To keep grit and splash off the screw in a reel knob, we need a bright end cap that the angler can prise out with a fingernail. Heights are from the knob's outer end, inwards along the axis.

The knob's soft end is rounded, bulging outwards, to R27 about a line at 28. A notch crosses it over the narrow way, 10.2 mm wide at 0 and 5.4 mm at 2.4. Seen along the axis, the rounded end is about 21 x 12 mm.

In the middle is a socket in the soft material: a funnel from 9.8 mm at 1 down to 7.4 mm at 2.9, a lip of 7.4 mm up to 3.8, then a groove about 8.4 mm across up to 5.4. A fixed screw head, 5 mm across, starts at 5.6.

The cap must not rotate in the knob. There is no load beyond knocks and fingers. It sees salt water and sun. 30,000 a year.

Since the socket is soft, the cap can be rigid: the lip gives way and the bead does not have to. I mould it in ABS, which plates well, and chrome it all over.

The plate is 1 mm thick, 19 x 11.6 mm, and curved to R28 outside and R27 inside to lie on the knob's end. A cross rib fills the notch and stops the cap turning. At each end of the rib is a nail notch, 4.6 mm wide and 0.8 mm deep, to prise it out by.

The spigot is 7.4 mm across with a bead 0.45 mm high just behind the lip. From the bead it tapers to 6.8 mm at the tip, so it finds the funnel and spreads the lip gradually. It ends at 5.4, which leaves 0.2 mm to the screw head.

A bore of 4.8 to 5.0 mm hollows the spigot. The wall at its root is then 1.3 mm, which limits sinking of the bright face over the spigot. Two slides form the bead.

The part in CadQuery (millimetres):

```python
"""Cap. A curved plate with a beaded spigot, which snaps behind the grip's soft lip and lets go when a tab is prised."""

import cadquery as cq

LEAD = 0.2                          # length of the bead's flat top, and height of the bore's floor above the plate's inner face
CORE_END = 5.4
CAP_R, CAP_T, CAP_L, CAP_W, CAP_EDGE = 28, 1, 19, 11.6, 0.5
TAB_TOP, TAB_H = 5.4, 2.4
NAIL_W, NAIL_H, NAIL_DEPTH = 4.6, 0.8, 0.8          # notch in each tab, to prise the cap out by
SPIGOT_D, SPIGOT_TIP, SPIGOT_BORE = 7.4, 6.8, (4.8, 5)
BARB, BARB_RAMP, BARB_Z = 0.45, 0.15, 3.8           # the bead round the cap's spigot
CATCH = [(SPIGOT_D / 2, BARB_Z), (SPIGOT_D / 2 + BARB, BARB_Z + BARB_RAMP)]
SPIGOT_SIDE = [(SPIGOT_D / 2, CAP_T), *CATCH, (SPIGOT_D / 2 + BARB, BARB_Z + BARB_RAMP + LEAD), (SPIGOT_TIP / 2, CORE_END)]


def turned(outline):
    """An outline of (radius, z), closed to the axis and revolved about z."""
    ends = [(0, outline[-1][1]), (0, outline[0][1])]
    return cq.Workplane("XZ").polyline([*outline, *ends]).close().revolve(360, (0, 0), (0, 1))


def cap_room():
    """All that lies beyond the grip's curved end, with the notch for the cap's tabs."""
    grip = cq.Workplane("XZ").center(0, CAP_R).circle(CAP_R - CAP_T).extrude(CAP_R, both=True)
    notch = (
        cq.Workplane("XZ")
        .polyline([(-TAB_TOP / 2 - TAB_H, 0), (TAB_TOP / 2 + TAB_H, 0), (TAB_TOP / 2, TAB_H), (-TAB_TOP / 2, TAB_H)])
        .close()
        .extrude(CAP_R, both=True)
    )
    return cq.Workplane("XZ").rect(2 * CAP_R, CAP_R).extrude(CAP_R, both=True).cut(grip).union(notch)


nails = (
    cq.Workplane("XY", origin=(0, 0, TAB_H))
    .rarray(1, CAP_W, 1, 2)
    .rect(NAIL_W, 2 * NAIL_DEPTH)
    .extrude(-NAIL_H)
)

cap = (
    cq.Workplane("XY")
    .ellipse(CAP_L / 2, CAP_W / 2)
    .extrude(CAP_R / 4)
    .intersect(cq.Workplane("XZ").center(0, CAP_R).circle(CAP_R).extrude(CAP_R / 2, both=True))
    .faces("<Z").edges().fillet(CAP_EDGE)
    .intersect(cap_room())
    .union(turned(SPIGOT_SIDE))
    .cut(turned([(SPIGOT_BORE[0] / 2, CAP_T + LEAD), (SPIGOT_BORE[1] / 2, CORE_END)]))
    .edges("%CIRCLE").edges(cq.selectors.NearestToPointSelector((0, 0, CAP_T + LEAD))).fillet(CAP_EDGE)
    .cut(nails)
)

result = cap
```
